On each side of a small robot car a two-wheel bogie swings on a screw through two fixed arms. Something must end its swing at 25° nose down and 35° nose up, and keep the arms apart near the screw.

Measured from the pivot's axis:

- The arms are 3 mm thick, with inner faces 19 mm apart. Each has an upright slot 14.3 x 3.3 mm, centred 3 mm ahead and 27 mm above.
- One bogie plate, 3 mm thick, turns 0.2 mm inside the outer arm. The flanks of its notch come upright at the two ends of the swing, against faces 1.5 and 4.5 mm ahead of the pivot, and are then straight from 16.5 to 38 mm above it.
- At either end a hand push puts about 80 N on this part.

Indoor use, 600 a year, fitted without tools.

The notch's flanks stop 3 mm apart, so a bar of 3 mm sheet fits both ends of the swing. Laser-cut MDF is enough, and it drops into the arms' slots without a fastener.

The body is 19 mm wide between its shoulders, which prop the arms. An ear 14 mm tall and 3 mm long at each end fills the arm's thickness, with 0.5 mm chamfers.

The bar is 20 mm tall, from 17 to 37 mm above the pivot. That keeps it within the straight length of both flanks, so each lies flat on it. 80 N over 20 x 3 mm is 1.3 MPa.

The bogie plate strikes right beside the outer arm, so that ear takes most of the load in shear: at most 80/(14 x 3) = 2 MPa. The 3 mm shoulders above and below each ear keep the bar from sliding through.

The model, in FreeCAD:

```python
"""Stop bar, drawn about its middle, which sits 27 mm above the pivot's axis; x runs from arm to arm, y up."""

import FreeCAD as App
import Part
from FreeCAD import Vector

SHEET = 3
TAB_LEAD = 0.5
LEG_GAP = 19
STOP_BAR_H, STOP_BAR_EAR = 20, 14
SIDES = {"left": -1, "right": 1}


def tab(width):
    """A tab that stands on the x axis, with lead-in chamfers."""
    points = [
        Vector(-width / 2, 0, 0),
        Vector(width / 2, 0, 0),
        Vector(width / 2, SHEET - TAB_LEAD, 0),
        Vector(width / 2 - TAB_LEAD, SHEET, 0),
        Vector(-width / 2 + TAB_LEAD, SHEET, 0),
        Vector(-width / 2, SHEET - TAB_LEAD, 0),
    ]
    face = Part.Face(Part.makePolygon(points + points[:1]))
    return face.extrude(Vector(0, 0, SHEET))


# Shut in between the two arms just above the pivot: it props them apart, and ends the bogie's swing both ways
bar = Part.makeBox(LEG_GAP, STOP_BAR_H, SHEET, Vector(-LEG_GAP / 2, -STOP_BAR_H / 2, 0))
for side in SIDES.values():
    ear = tab(STOP_BAR_EAR).rotated(Vector(0, 0, 0), Vector(0, 0, 1), -90 * side)
    bar = bar.fuse(ear.translated(Vector(side * LEG_GAP / 2, 0, 0)))

result = bar.removeSplitter()
Part.show(result)
```
